This piece joins a swivel head to a gantry arm and passes air into its turning shaft. Datum: the shaft's axis, in the face on the housing; z up.
- The arm's plate lies on the plane z − x = 59, its pattern centred at x = −32: M6 screws on 40 by 62 mm (62 along y), 6 mm pins 62 mm apart.
- Housing: M6 threads at x = ±30; a 4 mm dowel 5 mm proud at x = −44; a 26 mm bearing 2 mm proud, pushing up with 800 N; an 8 bar airway at x = −18, y = −2, whose 3 × 1.5 mm O-ring seals against the base's underside, which must stay flat and closed there.
- A circlip 23.8 mm across reaches z = 4.1.
- The shaft, 16.95 mm, ends at z = 34.5 and swings half a turn. Air holes at z = 9.5, 15.5, 21.5 and 27.5 each need their own M5 port; 8 bar.
- An 8 mm tube inside it ends at z = 36.5. Its leads go on to an M12 × 1.5 gland, 18.7 mm across its corners; the arm's plate must end at least 2 mm short of the mounting face's upper edge to clear it.
- Drillings: ten diameters at most. Coolant. 600 a year.

The plate's plane fixes one slope at 45°. I give it a flange 10 mm thick and 72 mm wide, enough for M6 threads 62 mm apart, and keep the rest to a 52 mm web to save weight. It is milled from 6061-T6 and hard anodised.

A 26.02 mm pilot, 2.05 mm deep, centres the base on the bearing, and its floor takes the upward thrust. The dowel only stops rotation, so it sits in a slot that points at the axis.

Round the shaft, five grooves of 19.6 mm squeeze 1.5 mm O-rings by 12% and part four ring channels. The channels are only 1.2 mm wide, too narrow to take a ring by mistake. Their cross drillings enter alternately from front and rear, which puts those on one side 12 mm apart. M5 ports on the free slope meet them up to 32 mm down, under eight diameters. M3 plugs, set in thread sealant 3 mm below the surface, close the cross drillings' outer ends.

The part in CadQuery (millimetres):

```python
"""Base."""

import math
import cadquery as cq

PITCH = {2: 0.4, 3: 0.5, 4: 0.7, 5: 0.8, 6: 1.0}
CLEARANCE = {2: 2.2, 3: 3.4, 4: 4.5, 6: 6.6}
DRILL_POINT = 118
LEAD_IN = 0.4
DOWEL_D = 4
DOWEL_FREE = DOWEL_D + 0.02
DOWEL_FREE_DEPTH = 5.5
UPPER_BEARING = (17, 26, 7)
UPPER_SEAT_DEPTH = 5
BASE_SCREWS = [(-30, 0), (30, 0)]
BASE_DOWEL, BASE_DOWEL_SLOT = (-44, 0), 1  # it only clocks the base, in a slot that points at the axis
BASE_HEIGHT, BASE_LEFT, BASE_RIGHT, BASE_TOP_LEFT, BASE_TOP_RIGHT = 51.5, -56.5, 57.5, -7.5, 9
BASE_WEB, BASE_DEPTH = 52, 72
MOUNT_THICK = 10
MOUNT_LINE, SLOPE_LINE = BASE_HEIGHT - BASE_TOP_LEFT, BASE_HEIGHT + BASE_TOP_RIGHT  # z - x on the mounting face, z + x on the free slope
MOUNT_RIM_LINE = MOUNT_LINE - MOUNT_THICK * math.sqrt(2)
BASE_OUTLINE = [(BASE_LEFT, 0), (BASE_RIGHT, 0), (BASE_RIGHT, SLOPE_LINE - BASE_RIGHT), (BASE_TOP_RIGHT, BASE_HEIGHT), (BASE_TOP_LEFT, BASE_HEIGHT), (BASE_LEFT, MOUNT_LINE + BASE_LEFT)]
MOUNT_FLANGE = [BASE_OUTLINE[0], (-MOUNT_RIM_LINE, 0), (BASE_HEIGHT - MOUNT_RIM_LINE, BASE_HEIGHT), *BASE_OUTLINE[-2:]]
MOUNT_CENTRE_X = (BASE_LEFT + BASE_TOP_LEFT) / 2
MOUNT_PATTERN, MOUNT_PIN_D = (40, 62), 6  # four M6 and two H7 pin holes
MOUNT_POCKET, MOUNT_POCKET_R, MOUNT_POCKET_DEPTH = (36, 42), 6, 11
PILOT_D, PILOT_DEPTH = UPPER_BEARING[1] + 0.02, UPPER_BEARING[2] - UPPER_SEAT_DEPTH + 0.05  # on the upper bearing; its floor takes the upward thrust
PILOT_LEAD_IN, CLIP_ROOM_D, CLIP_ROOM_DEPTH = 0.3, 24.2, 4.4
SHAFT_ROOM_D, SHAFT_ROOM_TOP = 17.2, 37
RING_GROOVE_D = 19.6
RING_GROOVE_WIDTH = 2
RING_PITCH = 6
RING_CHANNEL_D, RING_CHANNEL_WIDTH = 20.8, 1.2  # too narrow to take a ring by mistake
RING_CHANNELS = [9.5 + k * RING_PITCH for k in range(4)]
RING_SEALS = [RING_CHANNELS[0] + (k - 0.5) * RING_PITCH for k in range(5)]
FEEDS = list(zip((5.8, 5.8, -4.3, -4.3), (1, -1, 1, -1), RING_CHANNELS))  # x, side and z of each cross drilling
FEED_DEPTH = 19
FEED_THREAD = 7
FEED_PORT_Y = 14.5
PORT_THREAD = 6
BASE_SINK_D, BASE_SINK_Z = 11, 7
GLAND_D, GLAND_PITCH, GLAND_THREAD = 12, 1.5, 9
GLAND_DRILLED, LEAD_HOLE_D = 11.5, 7  # the liner is shut in under this hole
MOUNT_NORMAL, SLOPE_NORMAL = cq.Vector(-1, 0, 1).normalized(), cq.Vector(1, 0, 1).normalized()


def on(normal, point):
    """Workplane for a hole in a face that looks along normal."""
    return cq.Workplane(cq.Plane(point, normal=normal))


def point_length(d):
    return d / 2 / math.tan(math.radians(DRILL_POINT / 2))


def core(d):
    """Tap drill of a coarse thread."""
    return round(d - PITCH[d], 2)


def sink(place, d, depth):
    """A flat-bottomed round recess."""
    return place.circle(d / 2).extrude(-depth)


def drill(place, d, depth):
    """A blind hole with the drill's point; depth is that of its full diameter."""
    point = cq.Solid.makeCone(d / 2, 0, point_length(d), cq.Vector(0, 0, -depth), cq.Vector(0, 0, -1))
    return sink(place, d, depth).union(place.eachpoint(lambda loc: point.moved(loc), True))


def tap(place, d, thread, depth):
    """A tapped hole that goes on as an airway."""
    return drill(place, core(d), depth).union(sink(place, d, thread))


def lead_in(place, d, width=LEAD_IN):
    cone = cq.Solid.makeCone(d / 2 + width, d / 2, width, cq.Vector(0, 0, 0), cq.Vector(0, 0, -1))
    return place.eachpoint(lambda loc: cone.moved(loc), True)


def feed_port(x, side, z):
    """Mouth and depth of the port on the free slope that meets a cross drilling."""
    depth = (SLOPE_LINE - x - z) / math.sqrt(2)
    return cq.Vector(x, side * FEED_PORT_Y, z) + SLOPE_NORMAL * depth, depth


MOUNT_CENTRE = cq.Vector(MOUNT_CENTRE_X, 0, MOUNT_LINE + MOUNT_CENTRE_X)

web = cq.Workplane("XZ").polyline(BASE_OUTLINE).close().extrude(BASE_WEB / 2, both=True)
flange = cq.Workplane("XZ").polyline(MOUNT_FLANGE).close().extrude(BASE_DEPTH / 2, both=True)
base = web.union(flange)

# mounting face
mount = cq.Workplane(cq.Plane(MOUNT_CENTRE, SLOPE_NORMAL, MOUNT_NORMAL))
screws = mount.rarray(*MOUNT_PATTERN, 2, 2)
pins = mount.rarray(1, MOUNT_PATTERN[1], 1, 2)
pocket = cq.Sketch().rect(*MOUNT_POCKET).vertices().fillet(MOUNT_POCKET_R)
base = (
    base.cut(sink(screws, 6, MOUNT_THICK + 1))
    .cut(sink(pins, MOUNT_PIN_D, MOUNT_THICK + 1))
    .cut(lead_in(pins, MOUNT_PIN_D))
    .cut(mount.placeSketch(pocket).extrude(-MOUNT_POCKET_DEPTH))
)

# rotary feed-through: five seal grooves part four ring channels
underside = on((0, 0, -1), (0, 0, 0))
base = (
    base.cut(sink(underside, PILOT_D, PILOT_DEPTH))
    .cut(lead_in(underside, PILOT_D, PILOT_LEAD_IN))
    .cut(sink(underside, CLIP_ROOM_D, CLIP_ROOM_DEPTH))
    .cut(sink(underside, SHAFT_ROOM_D, SHAFT_ROOM_TOP))
    .cut(lead_in(on((0, 0, -1), (0, 0, CLIP_ROOM_DEPTH)), SHAFT_ROOM_D))
)
for z in RING_SEALS:
    base = base.cut(cq.Workplane("XY", origin=(0, 0, z)).circle(RING_GROOVE_D / 2).extrude(RING_GROOVE_WIDTH / 2, both=True))
for z in RING_CHANNELS:
    base = base.cut(cq.Workplane("XY", origin=(0, 0, z)).circle(RING_CHANNEL_D / 2).extrude(RING_CHANNEL_WIDTH / 2, both=True))
for x, side, z in FEEDS:
    base = base.cut(tap(on((0, side, 0), (x, side * BASE_WEB / 2, z)), 3, FEED_THREAD, FEED_DEPTH))
    mouth, depth = feed_port(x, side, z)
    base = base.cut(tap(on(SLOPE_NORMAL, mouth), 5, PORT_THREAD, depth))  # M5 air port

top = cq.Workplane("XY", origin=(0, 0, BASE_HEIGHT))
base = (
    base.cut(sink(top, GLAND_D, GLAND_THREAD))  # M12 x 1.5 cable entry, IEC 60423
    .cut(drill(top, GLAND_D - GLAND_PITCH, GLAND_DRILLED))
    .cut(sink(top, LEAD_HOLE_D, BASE_HEIGHT - SHAFT_ROOM_TOP))
)

# fixing to the housing
base = (
    base.copyWorkplane(cq.Workplane("XY", origin=(0, 0, BASE_HEIGHT)))
    .pushPoints(BASE_SCREWS)
    .cboreHole(CLEARANCE[6], BASE_SINK_D, BASE_HEIGHT - BASE_SINK_Z)
)
dowel_slot = (
    cq.Workplane("XY")
    .center(*BASE_DOWEL)
    .slot2D(BASE_DOWEL_SLOT + DOWEL_FREE, DOWEL_FREE)
    .extrude(DOWEL_FREE_DEPTH)
)
base = base.cut(dowel_slot)

result = base
```
